Design one half of a clamp's head; its partner closes it at z = 0. Millimetres from the arm shaft's centre, x forward, y up.

- Shaft bush: 23 diameter, z 10 to 20; 5.5 kN down.
- Crank: 9.9 half-thickness, 33 sweep.
- Roller: 20 diameter, y 26, x −37.5 to 24.5, z 7.35 to 17.35; 7.9 kN up into a steel track, 2.7 thick, x −46 to 37.
- Fork: 9.5 half-width, carrying a 7 wide flag up to y 48.2.
- Stop plate: x 35 to 41, y 4.5 to 36, z to 17.45. Release pin: 5 diameter, y 25.
- Cylinder at x −92: 18 pilot at y 26; M5 at y −1.5 and 53.5, z 16.
- Sensor rail: slides in from behind as far as x −2.8, y 48.7 to 54.8, behind x −72 up to the deck, z to 5.9; M4 at x −74.5, z 12.5, y 61.
- Brackets at y 56.5 and 0: M6 at x −40 and −60, dowel 6 at −50, z 12.5.
- Side bracket, z 20: M6 at (−50, 43.5), (−75, 8.5); dowels at the opposite corners; 8 key upright at x −62.5.

1,500 a year, among weld spatter.

The bush and the track must stay parallel under 7.9 kN, so the seats of bush, track and stop plate are cut from the joint face in one set-up. I mill it from 7075-T6 plate. A casting would need the same cuts.

The main cavity is 10 mm deep, 0.1 mm more than the crank's half-thickness. The roller's groove goes to 17.5 mm, which leaves 2.5 mm of outer wall. Over the groove's 90 mm length, 7.9 kN is 35 MPa on average. The roller pushes 6.4 mm inside that wall's middle and bends it too. If the wall took that 51 Nm alone over the same 90 mm, it would see 540 MPa more, past the plate's yield of about 500 MPa. The screw above the groove and the groove's ends must take part of it, so this is the place to test.

Pocket corners have 2.4 mm radii for the cutter, with round reliefs where a plate's square corner must seat. The rims of the groove and pockets have 0.3 mm lead-ins.

Three M6 threads, 14 mm deep, pull the halves together. Two 5.97 mm holes hold pressed 6 mm dowels that line them up. The sensor rail's channel is open to the rear, so the rail slides in after the head is closed.

The dowel hole for the bracket at y 0 is 4.5 mm deep, against 7 mm for the upper bracket's. At 7 mm it would break 1.5 mm into the side bracket's dowel hole at (−50, 8.5), and with both brackets on, pins pushed home would meet. At 4.5 mm, 1 mm of metal is left between the holes. A drill's point is 1.1 mm long and would pierce that, so the hole gets a flat bottom, from an end mill and a bottoming reamer. The lower bracket's pin must reach in 4.5 mm at most, or the bracket won't seat.

The part in FreeCAD (millimetres):

```python
"""Tapped half. It lies from z = 0 to z = -20: the brief's z, counted from the joint face outward, runs toward -Z here."""

import FreeCAD as App
import Part
from FreeCAD import Vector
from math import cos, radians, sin, sqrt, tan

SHAFT_HEIGHT = 27
ROD_LINE = 26
LEAD_IN = 0.3
DRILL_POINT = 140
TAP_DRILL = {3: 2.5, 4: 3.3, 5: 4.2, 6: 5, 8: 6.8}
HALF = 20
HEAD_REAR, NOSE = -92, 46.5
DECK, BELLY, CHIN = 61, -6, -SHAFT_HEIGHT
PAD_FROM, PAD_TO, PAD_TOP, PAD_BOTTOM, PAD_CORNER = -70, -30, 56.5, 0, 1
SHOULDER, BACK_KINK, BACK_SLOPE = 59.5, -15, 15
CHIN_START, CHIN_SLOPE = -6.5, 30
BROW_R, CHIN_R = 25, 20
RELIEF_AT, RELIEF_D = (-31.2, 0.2), 3.5
PAD_MIDDLE, PAD_PITCH, PAD_ACROSS = -50, 20, 12.5
PAD_SCREWS = [PAD_MIDDLE - PAD_PITCH / 2, PAD_MIDDLE + PAD_PITCH / 2]
SIDE_LONG, SIDE_HIGH = 25, 35
SIDE_SCREWS = [(PAD_MIDDLE, ROD_LINE + SIDE_HIGH / 2), (PAD_MIDDLE - SIDE_LONG, ROD_LINE - SIDE_HIGH / 2)]
SIDE_DOWELS = [(PAD_MIDDLE, ROD_LINE - SIDE_HIGH / 2), (PAD_MIDDLE - SIDE_LONG, ROD_LINE + SIDE_HIGH / 2)]
MOUNT_THREAD = (6, 10.5, 12.5)  # size, thread depth, drill depth
DOWEL_D, DOWEL_DRILL, DOWEL_CHIP_ROOM = 6, 5.8, 0.6  # 6 H7, for ISO 8734 dowels
PAD_DOWEL_DEPTH, SIDE_DOWEL_DEPTH = 7, 11
LOW_DOWEL_DEPTH = 4.5  # in the lower pad, flat-bottomed: ends 1 short of the side dowel's hole
KEY_AT, KEY_LENGTH, KEY_WIDTH, KEY_DEPTH = (PAD_MIDDLE - SIDE_LONG / 2, 28), 33, 8, 3  # 8 N9, for a DIN 6885 key
HOUSING_SCREWS = [(11, 45.5), (-22.5, 4), (15, -19)]
HOUSING_THREAD = (6, 14, 16)
JOINT_DOWELS = [(-84, 4), (28, -19.5)]
JOINT_DOWEL_SEAT = {-1: (5.97, 7), 1: (6.03, 6)}  # diameter and depth: pressed in one half, slipped into the other
SHAFT_BUSH_D = 23
CAVITY_DEPTH, CAVITY_REAR, CAVITY_FRONT = 10, -86, 41
CAVITY_LOW, CAVITY_HIGH, CAVITY_CORNER = ROD_LINE - 11, ROD_LINE + 10, 4.5
HUB_ROOM, HUB_ROOM_LEAN, KNEE_ROOM, LINK_ROOM_REAR, LINK_ROOM_LOW = 12.7, 25, 12, -36, 13
GROOVE_DEPTH, GROOVE_WIDTH, GROOVE_REAR = 17.5, 20, -49
PLATE_PLAY = 0.05
SMALL_CORNER = 2.4
SUPPORT_REAR = -46
SUPPORT_FRONT = 37
SUPPORT_T = 2.7
SUPPORT_END_PLAY = 0.2
SHELF_TIP = -43.5
SHELF_T = 1.2
STOP_T = 6
STOP_WIDTH = 31.5
CHANNEL_DEPTH, CHANNEL_LOW, CHANNEL_HIGH, CHANNEL_FRONT, KEEL_SLOT_FRONT = 6, 48.5, 55, 0, -72
FLAG_SLOT_DEPTH, FLAG_SLOT_REAR = 4.7, -81
RELEASE_LINE, RECESS_D, RECESS_FLOOR, RELEASE_HOLE = 25, 20, 43.5, 5
SENSOR_SCREW_AT, SENSOR_THREAD = -74.5, (4, 8, 9.5)
FLANGE_ACROSS = 16
FLANGE_UP = 27.5
FLANGE_THREAD = (5, 13, 14.5)
PILOT_D = 18
PILOT_SEAT_DEPTH = 10
TRACK = ROD_LINE + GROOVE_WIDTH / 2
STOP_FACE, STOP_LOW = CAVITY_FRONT - STOP_T, TRACK - STOP_WIDTH


def neighbours(corners):
    """Each corner's point between the points before and after it."""
    points = [Vector(*c[:2]) for c in corners]
    return zip(points[-1:] + points[:-1], points, points[1:] + points[:1])


def closed_wire(*corners):
    """A wire through corners (x, y), (x, y, radius) or (x, y, (via_x, via_y)); the last kind is reached by an arc."""
    bends = []
    for (before, corner, after), c in zip(neighbours(corners), corners):
        if len(c) == 3 and not isinstance(c[2], tuple):
            radius = c[2]
            back, on = (before - corner).normalize(), (after - corner).normalize()
            half_angle = back.getAngle(on) / 2
            reach = radius / tan(half_angle)
            middle = corner + (back + on).normalize() * (radius / sin(half_angle) - radius)
            bends.append((corner + back * reach, middle, corner + on * reach))
        else:
            bends.append((corner,))
    edges = []
    for last, bend, c in zip(bends[-1:] + bends[:-1], bends, corners):
        if len(c) == 3 and isinstance(c[2], tuple):
            edges.append(Part.Arc(last[-1], Vector(*c[2]), bend[0]).toShape())
        else:
            edges.append(Part.LineSegment(last[-1], bend[0]).toShape())
        if len(bend) == 3:
            edges.append(Part.Arc(*bend).toShape())
    return Part.Wire(edges)


def outline(*corners):
    """A face within the wire through corners."""
    return Part.Face(closed_wire(*corners))


def turned(*corners):
    """A body of revolution about Z through corners (radius, z)."""
    points = [Vector(radius, 0, z) for radius, z in corners]
    return Part.Face(Part.makePolygon(points + points[:1])).revolve(Vector(0, 0, 0), Vector(0, 0, 1), 360)


def point_length(d, angle=DRILL_POINT):
    return d / 2 / tan(radians(angle / 2))


def mouth(d):
    return [(0, 0), (d / 2 + LEAD_IN, 0), (d / 2, -LEAD_IN)]


def blind_hole(d, depth, drill, drill_depth):
    """A tapped or reamed hole along -Z, over its drilled hole."""
    return turned(*mouth(d), (d / 2, -depth), (drill / 2, -depth), (drill / 2, -drill_depth), (0, -drill_depth - point_length(drill)))


def tapped_hole(d, depth, drill_depth):
    return blind_hole(d, depth, TAP_DRILL[d], drill_depth)


def dowel_hole(d, depth):
    return blind_hole(d, depth, DOWEL_DRILL, depth + DOWEL_CHIP_ROOM)


def seat(d, depth):
    """A flat-bottomed bore along -Z with a lead-in."""
    return turned(*mouth(d), (d / 2, -depth), (0, -depth))


def widened(corners, amount):
    """Counterclockwise corners moved outward by amount, with their radii."""
    wide = []
    for (before, corner, after), c in zip(neighbours(corners), corners):
        way_in, way_out = (corner - before).normalize(), (after - corner).normalize()
        step = (way_in + way_out) * (amount / (1 + way_in.dot(way_out)))
        wide.append((corner.x + step.y, corner.y - step.x, *[radius + amount for radius in c[2:]]))
    return wide


def flared(rim, root, top):
    """The lead-in round a pocket's rim, widening at 45 degrees from z = root to z = top."""
    narrow = closed_wire(*rim).translated(Vector(0, 0, root))
    wide = closed_wire(*widened(rim, abs(top - root))).translated(Vector(0, 0, top))
    return Part.makeLoft([narrow, wide], True, True)


def facing(body, normal, *places):
    """Copies of body at places, its Z turned to normal."""
    turn = App.Rotation(Vector(0, 0, 1), Vector(*normal))
    return [body.transformed(App.Placement(Vector(*place), turn).toMatrix()) for place in places]


def head_outline():
    brow = SHOULDER - (NOSE - BACK_KINK) * tan(radians(BACK_SLOPE))
    jaw = PAD_TO + (CHIN_START - CHIN) / tan(radians(CHIN_SLOPE))
    return outline((HEAD_REAR, BELLY), (PAD_FROM, BELLY), (PAD_FROM, PAD_BOTTOM), (PAD_TO, PAD_BOTTOM), (PAD_TO, CHIN_START),
                   (jaw, CHIN, CHIN_R), (NOSE, CHIN, CHIN_R), (NOSE, brow, BROW_R), (BACK_KINK, SHOULDER), (PAD_TO, SHOULDER),
                   (PAD_TO, PAD_TOP, PAD_CORNER), (PAD_FROM, PAD_TOP, PAD_CORNER), (PAD_FROM, DECK), (HEAD_REAR, DECK))


def cavity_outline():
    lean = radians(HUB_ROOM_LEAN)
    flank = lambda up: -(HUB_ROOM + up * sin(lean)) / cos(lean)
    return outline((CAVITY_REAR, CAVITY_LOW, CAVITY_CORNER), (LINK_ROOM_REAR, CAVITY_LOW), (flank(LINK_ROOM_LOW), LINK_ROOM_LOW),
                   (flank(-HUB_ROOM), -HUB_ROOM, HUB_ROOM), (CAVITY_FRONT, -HUB_ROOM, KNEE_ROOM),
                   (CAVITY_FRONT, CAVITY_HIGH, CAVITY_CORNER), (CAVITY_REAR, CAVITY_HIGH, CAVITY_CORNER))


def groove_foot(front, *radius):
    """The corners of the groove's lower flank and of the stop plate's pocket."""
    low, stop, floor = TRACK - GROOVE_WIDTH - PLATE_PLAY, STOP_FACE - PLATE_PLAY, STOP_LOW - PLATE_PLAY
    return [(GROOVE_REAR, TRACK - SHELF_T, CAVITY_CORNER), (GROOVE_REAR, low, CAVITY_CORNER), (stop, low),
            (stop, floor, *radius), (front, floor, SMALL_CORNER)]


def groove_outline():
    """The roller's groove, with the pockets of both plates; the support plate lies on a shelf and on the stop plate."""
    shelf, top, r = TRACK - PLATE_PLAY, TRACK + SUPPORT_T, SMALL_CORNER
    rear, front = SUPPORT_REAR + SUPPORT_END_PLAY, SUPPORT_FRONT + SUPPORT_END_PLAY
    *flank, (stop, floor), toe = groove_foot(CAVITY_FRONT)
    # room for the cutter over the shelf
    middle, room_front = shelf + r, 2 * SHELF_TIP - rear
    room = [(room_front + sqrt(r ** 2 - (top - middle) ** 2), top),
            (room_front, middle + r, (room_front + r * cos(radians(45)), middle + r * sin(radians(45)))),
            (rear, middle + r), (rear, shelf, (rear - r, middle))]
    # corner reliefs
    stop_relief = [(stop, floor + 2 * r), (stop, floor, (stop - r, floor + r))]
    support_relief = [(front, top), (front - 2 * r, top, (front - r, top + r))]
    return outline(*flank, *stop_relief, toe, (CAVITY_FRONT, TRACK, r), (front, TRACK), *support_relief, *room,
                   (SHELF_TIP, shelf), (SHELF_TIP, TRACK - SHELF_T))


def groove_mouth(clear=1):
    """The groove's rim on the cavity's floor, clear of the cavity's walls."""
    return [*groove_foot(CAVITY_FRONT - clear, SMALL_CORNER), (CAVITY_FRONT - clear, TRACK - SHELF_T, SMALL_CORNER)]


def plate_mouths():
    """The rims of the two plates' pockets on the joint face."""
    top, r = TRACK + SUPPORT_T, SMALL_CORNER
    return [[(SUPPORT_REAR, ROD_LINE), (SUPPORT_FRONT, ROD_LINE), (SUPPORT_FRONT, top, r), (SUPPORT_REAR, top, r)],
            [(STOP_FACE, STOP_LOW), (CAVITY_FRONT, STOP_LOW, r), (CAVITY_FRONT, TRACK - PLATE_PLAY, r), (STOP_FACE, TRACK - PLATE_PLAY)]]


def channel_outline(past=1):
    """The way in which the sensor rail slides, open to the rear and to the deck."""
    return outline((HEAD_REAR - past, CHANNEL_LOW), (CHANNEL_FRONT, CHANNEL_LOW, SMALL_CORNER), (CHANNEL_FRONT, CHANNEL_HIGH, SMALL_CORNER),
                   (KEEL_SLOT_FRONT, CHANNEL_HIGH), (KEEL_SLOT_FRONT, DECK + past), (HEAD_REAR - past, DECK + past))


def flag_slot_outline():
    high = CHANNEL_LOW + 2 * SMALL_CORNER
    return outline((FLAG_SLOT_REAR, ROD_LINE), (CHANNEL_FRONT, ROD_LINE), (CHANNEL_FRONT, high, SMALL_CORNER), (FLAG_SLOT_REAR, high, SMALL_CORNER))


def key_outline():
    (x, y), r = KEY_AT, KEY_WIDTH / 2
    low, high = y - KEY_LENGTH / 2 + r, y + KEY_LENGTH / 2 - r
    return outline((x - r, low), (x + r, low, (x, low - r)), (x + r, high), (x - r, high, (x, high + r)))


def housing_half(side):
    """What both halves share; side is the way along Z from the joint face to the outside."""
    out, inward = Vector(0, 0, side), Vector(0, 0, -side)
    half = head_outline().extrude(out * HALF)
    cuts = [Part.makeCylinder(RELIEF_D / 2, 2 * HALF, Vector(*RELIEF_AT, -HALF)),
            cavity_outline().extrude(out * CAVITY_DEPTH),
            groove_outline().extrude(out * GROOVE_DEPTH)]
    for rim, depth in ((groove_mouth(), CAVITY_DEPTH), *((rim, 0) for rim in plate_mouths())):  # lead-ins
        cuts.append(flared(rim, side * (depth + LEAD_IN), side * depth))
    cuts.append(channel_outline().extrude(out * CHANNEL_DEPTH))
    cuts.append(flag_slot_outline().extrude(out * FLAG_SLOT_DEPTH))
    cuts += facing(seat(SHAFT_BUSH_D, HALF), inward, (0, 0, side * CAVITY_DEPTH))
    cuts += facing(dowel_hole(*JOINT_DOWEL_SEAT[side]), inward, *JOINT_DOWELS)
    # side mounting face
    cuts.append(key_outline().translated(out * HALF).extrude(inward * KEY_DEPTH))
    cuts += facing(tapped_hole(*MOUNT_THREAD), out, *[(*at, side * HALF) for at in SIDE_SCREWS])
    cuts += facing(dowel_hole(DOWEL_D, SIDE_DOWEL_DEPTH), out, *[(*at, side * HALF) for at in SIDE_DOWELS])
    for way, pad in ((1, PAD_TOP), (-1, PAD_BOTTOM)):
        cuts += facing(tapped_hole(*MOUNT_THREAD), (0, way, 0), *[(x, pad, side * PAD_ACROSS) for x in PAD_SCREWS])
        dowel = dowel_hole(DOWEL_D, PAD_DOWEL_DEPTH) if way > 0 else seat(DOWEL_D, LOW_DOWEL_DEPTH)
        cuts += facing(dowel, (0, way, 0), (PAD_MIDDLE, pad, side * PAD_ACROSS))
    cuts += facing(tapped_hole(*SENSOR_THREAD), (0, 1, 0), (SENSOR_SCREW_AT, DECK, side * PAD_ACROSS))
    # rear face
    cuts += facing(tapped_hole(*FLANGE_THREAD), (-1, 0, 0),
                   *[(HEAD_REAR, ROD_LINE + up, side * FLANGE_ACROSS) for up in (FLANGE_UP, -FLANGE_UP)])
    cuts += facing(seat(PILOT_D, PILOT_SEAT_DEPTH), (-1, 0, 0), (HEAD_REAR, ROD_LINE, 0))
    # nose
    release = Vector(RECESS_FLOOR, RELEASE_LINE, 0)
    cuts.append(Part.makeCylinder(RECESS_D / 2, HALF, release, Vector(1, 0, 0)))
    cuts.append(Part.makeCylinder(RELEASE_HOLE / 2, STOP_T, release, Vector(-1, 0, 0)))
    for tool in cuts:
        half = half.cut(tool)
    return half.removeSplitter()


half = housing_half(-1)
for screw in facing(tapped_hole(*HOUSING_THREAD), (0, 0, 1), *HOUSING_SCREWS):
    half = half.cut(screw)

result = half.removeSplitter()
Part.show(result)
```
